In a ball launcher's feeder, a gearmotor turns a plastic rotor that pushes balls along. This part carries the torque from shaft to rotor, and lets the rotor slip when a ball jams.

- Datum: z = 0 at the lower end of the shaft's flat, z upward.
- Shaft: 6 mm, with a flat 2.5 mm from the axis from z = 0 to the shaft's end at 12.5; fully round below.
- Rotor: six springy flat fingers form a hexagonal socket 16 mm across flats. They bear between z = 0 and 4.
- To slip, the fingers must be lifted 0.8 to 1.0 mm. They then let go at about 0.6 N m.
- Above z = 4 the socket leaves 15.5 mm clear. The rotor's journal sits on the shaft's end and must not touch this part.
- Slipping may repeat many times; dry and dusty.
- 20,000 a year.

The shaft's flat decides the material. Half of it is 1.66 mm wide, and the push acts about 1.1 mm from the axis: 0.6 N m makes 545 N on 20 mm², 27 MPa on average and about twice that at the edge. A plastic bore would creep there, so the hub is steel.

The lower 4 mm is a hexagon 16 mm across flats, which serves as the clutch's cam. Its corners are rounded to 2 mm, so they lift the fingers by 0.155 x (8 - 2) = 0.93 mm. Sharp corners would lift them 1.24 mm, too far.

Above it a 10 mm neck lengthens the grip on the flat and leaves 2 mm of wall round the bore. It ends at 12.3 mm, 0.2 mm short of the journal.

Every side is parallel to the axis and there are only two levels, so iron powder can be pressed to shape, D-bore included, and sintered. At 20,000 a year that avoids milling a hexagon and broaching a bore.

CAD program (build123d, mm):

```python
"""Feed hub. Takes the torque from the shaft's flat in steel; its hexagon is the cam of the slip clutch."""

from build123d import *

FEED_HUB_AF, FEED_HUB_CORNER_R, FEED_HEX_H, FEED_HUB_D, FEED_HUB_L = 16, 2, 4, 10, 12.3
FEED_SHAFT_D = 6
FEED_SHAFT_FLAT = 2.5
LOW = (Align.CENTER, Align.CENTER, Align.MIN)


def span(a0, a1, b0, b1, mode=Mode.ADD):
    """A rectangle between two corners."""
    with Locations(((a0 + a1) / 2, (b0 + b1) / 2)):
        Rectangle(abs(a1 - a0), abs(b1 - b0), mode=mode)


def d_section(d, flat):
    """A round shaft's section with one flat, that far from the axis."""
    Circle(d / 2)
    span(flat, d, -d, d, Mode.SUBTRACT)


with BuildPart() as hub:
    with BuildSketch() as cam:
        RegularPolygon(FEED_HUB_AF / 2, 6, major_radius=False)
        fillet(cam.vertices(), FEED_HUB_CORNER_R)
    extrude(amount=FEED_HEX_H)
    Cylinder(FEED_HUB_D / 2, FEED_HUB_L, align=LOW)
    with BuildSketch():  # 6 mm D-shaft
        d_section(FEED_SHAFT_D + 0.05, FEED_SHAFT_FLAT + 0.03)
    extrude(amount=FEED_HUB_L, mode=Mode.SUBTRACT)

result = hub.part
```
